The rod in question carries a 48 mm pressing pad and slides down 25 mm against a coil spring. All heights are below the pad's underside, with the pad fully up.

The pad has a blind M6 thread, 8.8 mm deep, and is tightened with a pin spanner, so the rod must be held too. The spring is 12.7 mm inside and stands from 0 to 72. At 72 begins the upper of two bronze bushes with 10 mm bores; the lower one ends at 147. A stop collar, bored 10 mm, fills 149 to 158, and an E-clip for an 8 mm groove, 1 mm thick, carries it from 158 to 159. The rod must stop itself on the upper bush after 25 mm. The spring reaches 35 N, which may act at the pad's rim. The air is humid. 48 a year.

It slides in bronze and mustn't rust, so I choose 303 stainless, turned and then ground to 9.93 mm where it runs. That leaves 0.07 mm of play in the bushes.

The upper 47 mm is a thicker step, 12 mm across. It does two jobs: it guides the spring with 0.35 mm of room all round, and it meets the bush after 72 - 47 = 25 mm of travel. Its last 3 mm taper to 11.2 mm so the coils slip over it. Flats 10 mm apart at its top hold the rod while the pad is tightened.

The M6 stud is 7.5 mm long, short of the pad's thread depth, with a relief at its root so the pad seats on the shoulder. The clip's groove is 8 mm across and 1.05 mm wide, with its lower side at 159 mm. The rod goes on to 170 mm.

With 35 N at the rim, 24 mm off centre, the 9.93 mm section sees 840/96 = 9 MPa. The stud's 4.6 mm relief, even without help from the shoulder, sees 840/9.6 = 88 MPa.

The part in build123d (millimetres):

```python
"""Pusher rod."""

from build123d import *

LEAD_IN = 0.5
RUN = 0.07
TIER = 160
LOW = 169
UP = LOW + TIER
PUSHER_TOP = UP + 120.5
PUSHER_STROKE = 25
PAD_T = 12
PUSH_ROD_D, PUSH_ROD_L, PUSH_STUD, PUSH_RELIEF_D, PUSH_RELIEF = 10, 170, 7.5, 4.6, 1.5
GUIDE_L = 72
GUIDE_TOP = UP + 35
GUIDE_FLANGE_D = 17
GUIDE_FLANGE = 1.5
PUSH_ROD_AF = 10
PUSH_ROD_FLATS = 8
COLLAR_L = 9
BUFFER = (PUSH_ROD_D, GUIDE_FLANGE_D, 2)
E_CLIP = 8
E_CLIP_T = 1
E_GROOVE_W = 1.05
COLLAR_TOP = GUIDE_TOP - GUIDE_L - GUIDE_FLANGE - BUFFER[2]
E_GROOVE_AT = COLLAR_TOP - COLLAR_L - (PUSHER_TOP - PAD_T) - E_CLIP_T  # its lower flank, from the rod's shoulder
PUSH_SPRING = dict(wire=1.4, outer=15.5, active_coils=12, free_length=81.5, fitted_length=PUSHER_TOP - PAD_T - GUIDE_TOP - GUIDE_FLANGE)
PUSH_STEP_D, PUSH_STEP_L = 12, PUSH_SPRING["fitted_length"] - PUSHER_STROKE  # a step guides the spring and ends the stroke
PUSH_STEP_END, PUSH_STEP_TAPER = 11.2, 3  # the coils slip over its end
HANGING = (Align.CENTER, Align.CENTER, Align.MAX)


def half_section(outline):
    """The section of a round piece, from (diameter, z) corners."""
    with BuildSketch(Plane.XZ) as section:
        with BuildLine():
            Polyline([(d / 2, z) for d, z in outline], close=True)
        make_face()
    return section.sketch


def ring_groove(root, d, at, width):
    revolve(half_section([(root, at), (d, at), (d, at + width), (root, at + width)]), mode=Mode.SUBTRACT)


with BuildPart() as part:
    Cylinder((PUSH_ROD_D - RUN) / 2, PUSH_ROD_L, align=HANGING)
    chamfer(part.edges().group_by(Axis.Z)[0], LEAD_IN)
    revolve(half_section([(0, 0), (PUSH_STEP_D, 0), (PUSH_STEP_D, PUSH_STEP_TAPER - PUSH_STEP_L), (PUSH_STEP_END, -PUSH_STEP_L), (0, -PUSH_STEP_L)]))
    ring_groove(E_CLIP, PUSH_ROD_D, E_GROOVE_AT, E_GROOVE_W)
    with GridLocations(PUSH_ROD_AF + PUSH_STEP_D, 0, 2, 1):
        Box(PUSH_STEP_D, PUSH_STEP_D, PUSH_ROD_FLATS, align=HANGING, mode=Mode.SUBTRACT)
    revolve(half_section([(0, 0), (PUSH_RELIEF_D, 0), (PUSH_RELIEF_D, PUSH_RELIEF), (6, PUSH_RELIEF),
                          (6, PUSH_STUD - 0.7), (4.6, PUSH_STUD), (0, PUSH_STUD)]))

result = part.part
```
